Design the housing that carries the right front caster's swivel on a powered wheelchair. Take the swivel axis at the housing's underside as datum, with x forward and z up.

The frame leg's flat face is 70 mm inboard of the axis. Its screws arrive at x = 53, z = 13 and 36 (both M8), and at x = 80, z = 23.5 (M6). The stem runs in two 6001 bearings, 12 × 28 × 8, at z = 0 to 8 and z = 46 to 54. Above the upper one leave 4 mm for a clip, and an open 28 mm bore for a push-in cap. The fork turns full circle 7 mm under the datum, so nothing may hang below it.

A self-adhesive amber reflector, 85 × 28 mm, has to be seen from ahead and from the side. The worst load is a 250 N sideways knock at the floor, 224 mm below the datum. Indoor use, 200 a year.

A knock at the floor tries to lever the stem out of its bearings. About the lower bearing's centre, 250 N × 228 mm = 57 N m. With 46 mm between bearing centres, the upper one takes 1.24 kN, so both seats have to be stiff and in line.

- **Boss:** 38 mm across and 58 mm high, which leaves 5 mm round the bearings.
- **Bore:** both seats are 0.02 mm under 28 for a press fit. A 25 mm bore between them leaves a shoulder for each outer ring. The upper seat is 12 mm deep, for the bearing, clip and cap.
- **Flange:** 10 mm thick against the leg, tapped for all three screws.
- **Front wall:** one arc from the leg round to the outside. The reflector sticks to it and shows both ways.
- **Pocket:** 45 mm deep from below, under a 3 mm roof. It removes weight between the walls.

I mill it from a 6061 block in three set-ups. At 200 a year a casting would still need its bores machined.

The part in CadQuery (millimetres):

```python
"""Right caster head. Its origin lies on the leg's face, 70 mm inboard of the swivel axis, and outboard is -y."""

import math
import cadquery as cq


def polar(point, length, angle):
    return (point[0] + length * math.cos(math.radians(angle)), point[1] + length * math.sin(math.radians(angle)))


def offset(origin, angle, point):
    """Where a point of a link lies, if the link's origin and angle are given."""
    return polar(polar(origin, point[0], angle), point[1], angle + 90)


LEAD_IN, TIGHT = 0.5, 0.02  # pins and bearings are pressed into holes reamed or bored this much under size
LEG_Y = (233, 248)
LEG_FOOT_T = 10
LEG_FOOT_Y = LEG_Y[0] + LEG_FOOT_T
CASTER_BOLTS = [(803, 237), (803, 260)]
CASTER_Y = 313
STEM_X = 750
HEAD_Z, HEAD_D, HEAD_TOP, HEAD_POCKET, HEAD_FLANGE = (224, 272), 38, 282, 45, 10
BEARING_SEAT, HEAD_BORE, HEAD_SEATS = 28 - TIGHT, 25, (8, 12)
HEAD_ARC = [(859, 0), (841, 47), (800, 76)]  # x, and out from the leg
HEAD_OUTLINE = [(750, 89), (750, 51), (781, 45), (790, 0)]
HEAD_CORNER_R = 14  # at the outline's third point
HEAD_POCKET_OUTLINE = [(791.5, HEAD_FLANGE, 6.5), (855, HEAD_FLANGE, 6.5), (838, 51, 60), (799, 73, 50), (769, 80.5, 6.5), (769, 51, 6.5), (784, 48, 17)]
FOOT_HINGE = (835, 225)
FOOT_ANGLE = 11.5
BLOCK_SCREWS = (23, -33)


def rounded_outline(corners):
    """A closed outline through corners of (x, y, radius)."""
    arcs = []
    for before, corner, after in zip(corners[-1:] + corners[:-1], corners, corners[1:] + corners[:1]):
        here, radius = cq.Vector(*corner[:2]), corner[2]
        back, ahead = ((cq.Vector(*other[:2]) - here).normalized() for other in (before, after))
        half = back.getAngle(ahead) / 2
        cut = radius / math.tan(half)
        middle = here + (back + ahead).normalized() * (radius / math.sin(half) - radius)
        arcs.append((here + back * cut, middle, here + ahead * cut))
    outline = cq.Workplane("XY").moveTo(arcs[-1][2].x, arcs[-1][2].y)
    for start, middle, end in arcs:
        outline = outline.lineTo(start.x, start.y).threePointArc((middle.x, middle.y), (end.x, end.y))
    return outline.close()


FOOT_BOLTS = [offset(FOOT_HINGE, FOOT_ANGLE, (0, z)) for z in BLOCK_SCREWS]


def head_point(point):
    """x from the stem, y out from the leg."""
    return (point[0] - STEM_X, *point[1:])


HEAD_STEM = (0, CASTER_Y - LEG_FOOT_Y)
HEAD_H, HEAD_BOSS_H = HEAD_Z[1] - HEAD_Z[0], HEAD_TOP - HEAD_Z[0]
HEAD_THREADS = [((x - STEM_X, z - HEAD_Z[0]), size) for (x, z), size in (*[(bolt, 8) for bolt in CASTER_BOLTS], (FOOT_BOLTS[0], 6))]


def make_caster_head_left():
    r, top, low, high = BEARING_SEAT / 2, HEAD_BOSS_H, HEAD_SEATS[0], HEAD_BOSS_H - HEAD_SEATS[1]
    arc = [head_point(point) for point in HEAD_ARC]
    outline = [head_point(point) for point in HEAD_OUTLINE]
    head = (
        cq.Workplane("XY")
        .moveTo(*arc[0])
        .threePointArc(arc[1], arc[2])
        .polyline(outline, includeCurrent=True)
        .close()
        .extrude(HEAD_H)
        .edges("|Z")
        .edges(cq.selectors.NearestToPointSelector((*outline[2], HEAD_H / 2)))
        .fillet(HEAD_CORNER_R)
    )
    pocket = rounded_outline([head_point(point) for point in HEAD_POCKET_OUTLINE]).extrude(HEAD_POCKET)
    boss = cq.Workplane("XY").center(*HEAD_STEM).circle(HEAD_D / 2).extrude(top)
    # two bearings 6001
    bore = (
        cq.Workplane("XZ", origin=(*HEAD_STEM, 0))
        .polyline([
            (0, 0), (r + LEAD_IN, 0), (r, LEAD_IN), (r, low), (HEAD_BORE / 2, low), (HEAD_BORE / 2, high), (r, high), (r, top - LEAD_IN), (r + LEAD_IN, top), (0, top),
        ])
        .close()
        .revolve(360, (0, 0), (0, 1))
    )
    head = head.cut(pocket).union(boss).cut(bore)
    for point, size in HEAD_THREADS:
        head = head.cut(cq.Workplane("XZ").moveTo(*point).circle(size / 2).extrude(-(HEAD_FLANGE + 1)))
    return head


result = make_caster_head_left().mirror("XZ")
```
